The seat of a floor scrubber tilts up over the batteries, held by a gas spring on each side. This piece hangs under the steel seat plate and holds the upper end of one spring. Datum: the plate's underside.

- Seat plate: 5 mm steel, may be slotted. Nothing may stand out above it.
- Gas spring: an eye 9.4 mm wide and 19 mm across, its centre 14 mm below the datum. It turns as the seat tilts through 65°.
- Pivot: a shoulder screw, 12 mm diameter and 10 mm long, with 10 mm of M10 thread.
- Force: 280 N from the spring, acting beside the piece.
- Opened daily by different people; 1,000 a year.

The thread sets the thickness. A 10 mm plate takes all 10 mm of the M10 screw, with no nut on the far side. I laser-cut it from S235, like the plate it is welded to, and drill and tap the hole in a jig.

The tab is 28 mm wide, which leaves 9 mm of steel on each side of the thread. Its lower end is rounded about the hole.

The spring pushes 10 mm to the side of the tab's middle: 280 N × 10 mm = 2.8 N m. On a 28 × 10 mm root that is 6 MPa, so rough handling has plenty in hand.

A square peg on the upper end, 4 mm long, stands in a slot in the seat plate. It fixes the tab's place for welding and ends 1 mm below the top face.

CAD program (build123d, mm):

```python
"""Strut tab, drawn lying flat: x = 0 is the seat plate's underside, and +x points down from it."""

from build123d import *

PLATFORM_Z = 804
HINGE_GAP = 10  # between a hinge's two mounting faces
TAB_T = 10
PEG_L = 4
SEAT_PLATE_T = 5
STRUT_HEAD = (-456, 800)
SEAT_Z = PLATFORM_Z + HINGE_GAP + SEAT_PLATE_T
width = 28
holes = [SEAT_Z - SEAT_PLATE_T - STRUT_HEAD[1]]
diameter = 10
thickness = TAB_T

with BuildPart() as tab:
    with BuildSketch():
        with Locations((max(holes) / 2, 0)):
            Rectangle(max(holes), width)
        Rectangle(2 * PEG_L, thickness)
        with Locations((max(holes), 0)):
            Circle(width / 2)
        with Locations(*((x, 0) for x in holes)):
            Circle(diameter / 2, mode=Mode.SUBTRACT)
    extrude(amount=thickness)

result = tab.part
```
